A patient closes the healthy hand, and a fingertip presses a soft button in the palm of a thin glove. The button must not work when the glove lies palm down on a table. Your part is the ring that closes the button's housing.

Heights are from the housing's underside, on its centre line. The round case ends at 6.4 mm, 28 mm across outside and 25.6 mm inside. It has two ears, 5 mm wide, with pilot holes for 2.2 mm thread-forming screws 16.6 mm either side of the centre. The silicone button cap has a flat shoulder, 21.5 to 25.5 mm across, whose top is at 8.2 mm when free; its outermost 1.1 mm is 2.6 mm thick, stands on the circuit board and must be held down to keep the board in place. Further in, the shoulder is a free skin under 1 mm thick. Its dome rises to 9.3 mm. The coin cell inside must stay shut in behind screws. Yearly quantity: 20,000.

A table is flat and a fingertip is not, so height does the guarding. The ring rises to 11.2 mm, 1.9 mm above the dome, round an opening 21 mm across at its narrowest. A finger reaches in; a flat surface rests on the rim.

Inside, a ledge at 7.8 mm presses on the cap's shoulder. That squeezes the 2.6 mm of silicone by 0.4 mm, or 15%, enough to hold cap and board down without extra parts.

Two ears, 1.6 mm thick and 5 mm wide, lie on the case's ears. Screws through their 2.4 mm holes keep the cell shut in and still let it be changed with a screwdriver.

The ring is injection moulded in ABS with a 1.2 mm lower wall that continues the case's. The opening widens upward and downward from its narrowest place, so the mould halves meet there and no slide is needed. Its upper edges are bevelled for the fingers that close on them.

CAD program (build123d, mm):

```python
"""Pod bezel. Clamps the cap on the board, and guards its dome."""

from build123d import *

POD_R, POD_H, POD_WALL, POD_LEDGE, POD_PCB = 14, 6.4, 1.2, 4.6, 1
POD_SHOULDER = 2.6
POD_SQUEEZE = 0.4
GUARD_H, GUARD_R = 11.2, 10.5  # the bezel stands 1.9 above the dome, so that only a fingertip can press it
POD_EAR_X, POD_EAR_R, POD_EAR_T = 16.6, 2.5, 1.6  # two screws shut the cell in
POD_SCREWS = [(-POD_EAR_X, 0), (POD_EAR_X, 0)]
SMALL_CLEAR_D = 2.4


def turned(profile):
    """A solid of revolution about Z from (radius, height) corners."""
    return Solid.revolve(Face(Wire.make_polygon([(r, 0, z) for r, z in profile])), 360, Axis.Z)


inside, seat = POD_R - POD_WALL, POD_LEDGE + POD_PCB + POD_SHOULDER - POD_SQUEEZE
with BuildPart() as bezel:
    with BuildSketch(Plane.XY.offset(POD_H)):
        SlotOverall(2 * (POD_EAR_X + POD_EAR_R), 2 * POD_EAR_R)
        Circle(inside + 0.5, mode=Mode.SUBTRACT)
        with Locations(*POD_SCREWS):
            Circle(SMALL_CLEAR_D / 2, mode=Mode.SUBTRACT)
    extrude(amount=POD_EAR_T)
    add(turned([(inside + 0.3, POD_H), (POD_R, POD_H), (POD_R - 0.05, seat + 0.8), (inside, GUARD_H - 0.3), (inside - 0.4, GUARD_H), (GUARD_R + 1.1, GUARD_H), (GUARD_R + 0.7, GUARD_H - 0.3),
                (GUARD_R, seat + 0.8), (GUARD_R + 0.8, seat), (inside, seat), (inside, POD_H + 0.3)]))

result = bezel.part
```
